This piece joins a toy mop's cloth to its stick. Heights are measured from the stick's tip. The stick tapers from 12.1 mm at the tip, by 0.6 degrees a side over 21 mm, and reaches its 13 mm body at 22 mm. Its bore is a hexagon, 8 mm across flats, and a groove 3 mm wide and 0.55 mm deep starts 3.7 mm from the tip.

The cloth is four strips, 1 mm thick with 16 mm waists, crossed at their middles, two each way at right angles. A solid pin holds them: head 13 mm, shank 4.2 mm, and a 5.3 mm barb that starts 17.65 mm under the head. Squeezed, the strips are 3.6 mm thick.

The mop is pushed down with 50 N into a wringer and twisted, and passes a gap that allows 35 mm across. It must hold together under a 90 N pull, wet. Make 100,000 a year.

I mould it in polypropylene as a cup on a neck. The neck, 17 mm across, takes the stick 22 mm deep in a matching taper. Two catches, 6 mm wide and only 0.3 mm high, let the closed wall stretch over the stick's end and then sit in its groove. The steel that forms them reaches through two windows in the floor, so no slides are needed.

A hexagonal peg, 12 mm long, enters the bore and takes the twist. The pin runs through it. Three slits let the peg open as the barb passes the 4.3 mm lip at its end; once the stick is on, its bore holds the peg shut, and the pin can't come back.

The cup is 32.6 mm across at the rim, inside the 35 mm gap. It turns the strips' ends into a bunch, and four ribs between the strips make them turn with the stick. The pin is then out of reach, so worn cloth can't be replaced.

CAD program (OpenSCAD, mm):

```openscad
// Mop socket. Z = 0 is the neck's mouth, and the cup opens upward; the stick's tip sits at Z = 22.

$fn = 96;
EPS = 0.01;

WALL = 2;  // the floor over the stick's tip
THIN = 1.8;  // the cup
CORE_DRAFT = 0.6;
FERRULE_L = 34;
STICK_D = 13;
STICK_HEX = 8;  // extruded with a hexagonal bore
BROOM_DEPTH = FERRULE_L - WALL;
MOP_DEPTH = 22;
TIP_D = 12.1;
TIP_FIT = 0.09;
RUN_OUT = 1;
CATCH_Z = 4.2;
CATCH_L = 2.3;
TWIN_CATCH_W = 6;  // two, low enough for a closed wall to stretch over
TWIN_CATCH_H = 0.3;
PEG_L = 12;  // a hexagonal peg in the socket takes the twist
PEG_PLAY = 0.15;
PEG_HOLE = 4.3;
MOP_NECK_D = 17;
MOP_NECK_H = 15;
CUP_D = 32;
CUP_H = 29;
CUP_BAND = 5;
PIN_BARB_D = 5.3;
PEG_SLITS = 3;  // the peg opens for the pin's barb, until the stick holds it shut
PEG_SLIT_W = 1;
PEG_SLIT_L = 8.5;
KEY_R = 12;  // ribs in the cup, between the cloths, that turn them with the stick
KEY_T = 1.2;

function rise(length, angle = CORE_DRAFT) = length * tan(angle);

function unit(v) = v / norm(v);

// The arc that replaces a corner [x, z, r] between its neighbours
function rounded(before, corner, after) =
    let (
        r = corner[2],
        c = [corner[0], corner[1]],
        u = unit([before[0], before[1]] - c),
        v = unit([after[0], after[1]] - c),
        half = acos(u * v) / 2,
        centre = c + unit(u + v) * r / sin(half),
        first = c + u * r / tan(half) - centre,
        start = atan2(first[1], first[0]),
        sweep = (180 - 2 * half) * sign(cross(v, u)),
        steps = ceil($fn / 4)
    )
    [for (i = [0:steps]) centre + r * [cos(start + sweep * i / steps), sin(start + sweep * i / steps)]];

// A polygon revolved around Z; a corner [x, z, r] is rounded.
module turned(corners) {
    n = len(corners);
    points = [
        for (i = [0:n - 1])
            each len(corners[i]) == 3
                ? rounded(corners[(i + n - 1) % n], corners[i], corners[(i + 1) % n])
                : [corners[i]]
    ];
    rotate_extrude() polygon(points);
}

// The radius of a stick's tapered end, so far from its tip.
function tip_r(z) = TIP_D / 2 + rise(z);

function seat_wall(z, inward = 0) = [tip_r(z) - TIP_FIT / 2 - inward, z];

// The room for a stick's end, along Z from the floor.
module stick_seat(depth) {
    turned([
        [0, 0], seat_wall(0), seat_wall(depth - RUN_OUT - 0.2), [STICK_D / 2 + 0.1, depth],
        [STICK_D / 2 + 0.1, depth + EPS], [0, depth + EPS]
    ]);
}

// It lies in a stick's groove, on the side of -y, with a long ramp toward the mouth.
module socket_catch(width, height) {
    end = CATCH_Z + CATCH_L;
    ramp = 3 * height;
    intersection() {
        turned([
            seat_wall(CATCH_Z, height), seat_wall(CATCH_Z, -height),
            seat_wall(end + ramp, -height), seat_wall(end - ramp, height)
        ]);
        translate([-width / 2, -STICK_D, 0]) cube([width, STICK_D, BROOM_DEPTH]);
    }
}

// Two openings in a socket's floor for the steel that forms its twin catches
module floor_windows() {
    depth = CATCH_Z + 2 * WALL;
    inner = seat_wall(CATCH_Z, TWIN_CATCH_H + 0.6)[0];
    outer = seat_wall(CATCH_Z, -0.05)[0];
    lean = rise(depth);
    top = (TWIN_CATCH_W + 0.4) / 2;
    bottom = top + lean;
    intersection() {
        turned([[inner, CATCH_Z], [inner - lean, -2 * WALL], [outer + lean, -2 * WALL], [outer, CATCH_Z]]);
        rotate([90, 0, 0])
            linear_extrude(height = 2 * STICK_D, center = true)
                polygon([[-bottom, -2 * WALL], [bottom, -2 * WALL], [top, CATCH_Z], [-top, CATCH_Z]]);
    }
}

// Turns a part from the floor of the seat to its place in the mop socket.
module in_mop_seat() {
    translate([0, 0, MOP_DEPTH]) rotate([180, 0, 0]) children();
}

// It stands on a socket's floor, in the stick's bore.
module hex_peg() {
    apothem = (STICK_HEX - PEG_PLAY) / 2;
    intersection() {
        translate([0, 0, -EPS])
            cylinder(
                h = PEG_L + 2 * EPS,
                r1 = (apothem + rise(EPS)) / cos(30),
                r2 = (apothem - rise(PEG_L + EPS)) / cos(30),
                $fn = 6
            );
        turned([
            [0, -EPS], [STICK_HEX, -EPS], [STICK_HEX, 0], [STICK_HEX / 2 + 0.7, PEG_L - 2],
            [STICK_HEX / 2 - 0.6, PEG_L], [0, PEG_L]
        ]);
    }
}

// It runs from the peg's axis along X, and widens toward the peg's tip.
module peg_slit() {
    end = MOP_DEPTH - PEG_L;
    top = PEG_SLIT_W / 2;
    bottom = top + rise(PEG_SLIT_L);
    rotate([90, 0, 90])
        linear_extrude(height = STICK_HEX / 2 + 0.5)
            polygon([
                [-bottom, end - EPS], [bottom, end - EPS], [bottom, end],
                [top, end + PEG_SLIT_L], [-top, end + PEG_SLIT_L], [-bottom, end]
            ]);
}

CLOTH_Z = MOP_DEPTH + WALL;

// It runs through the mop socket's peg, and narrows to the lip that the pin's barb catches behind
module pin_hole() {
    end = MOP_DEPTH - PEG_L;
    wide = PIN_BARB_D / 2;
    turned([
        [0, end - EPS], [PEG_HOLE / 2, end - EPS], [PEG_HOLE / 2, end + 1], [wide, end + 5],
        [wide + rise(CLOTH_Z - end - 5), CLOTH_Z + EPS], [0, CLOTH_Z + EPS]
    ]);
}

neck = MOP_NECK_D / 2;
cup = CUP_D / 2;
band = CUP_H - CUP_BAND;

module neck_and_cup() {
    turned([
        [0, 0], [neck - 0.3, 0], [neck, MOP_NECK_H], [cup - 0.3, MOP_NECK_H, 4], [cup - 0.15, band], [cup + 0.2, band],
        [cup + 0.3, CUP_H], [cup - THIN + 0.5, CUP_H], [cup - THIN - 0.1, MOP_NECK_H + THIN, 2.2],
        [neck - 0.3, MOP_NECK_H + THIN], [neck - 0.5, CLOTH_Z], [0, CLOTH_Z]
    ]);
}

module socket() {
    difference() {
        union() {
            difference() {
                union() {
                    difference() {
                        neck_and_cup();
                        in_mop_seat() stick_seat(MOP_DEPTH);
                    }
                    for (angle = [0, 180])
                        in_mop_seat() rotate([0, 0, angle]) socket_catch(TWIN_CATCH_W, TWIN_CATCH_H);
                }
                in_mop_seat() floor_windows();
            }
            in_mop_seat() hex_peg();
        }
        for (i = [0:PEG_SLITS - 1])
            rotate([0, 0, 90 + i * 360 / PEG_SLITS]) peg_slit();
        pin_hole();
    }
}

module keys() {
    length = cup - THIN + 0.6 - KEY_R;
    height = CUP_H - MOP_NECK_H - THIN - 0.5;
    draft = 2 * rise(height);
    for (i = [0:3])
        rotate([0, 0, 45 + i * 90])
            translate([KEY_R + length / 2, 0, MOP_NECK_H + THIN - 0.2])
                linear_extrude(height = height, scale = [(length - draft) / length, (KEY_T - draft) / KEY_T])
                    square([length, KEY_T], center = true);
}

union() {
    socket();
    keys();
}
```
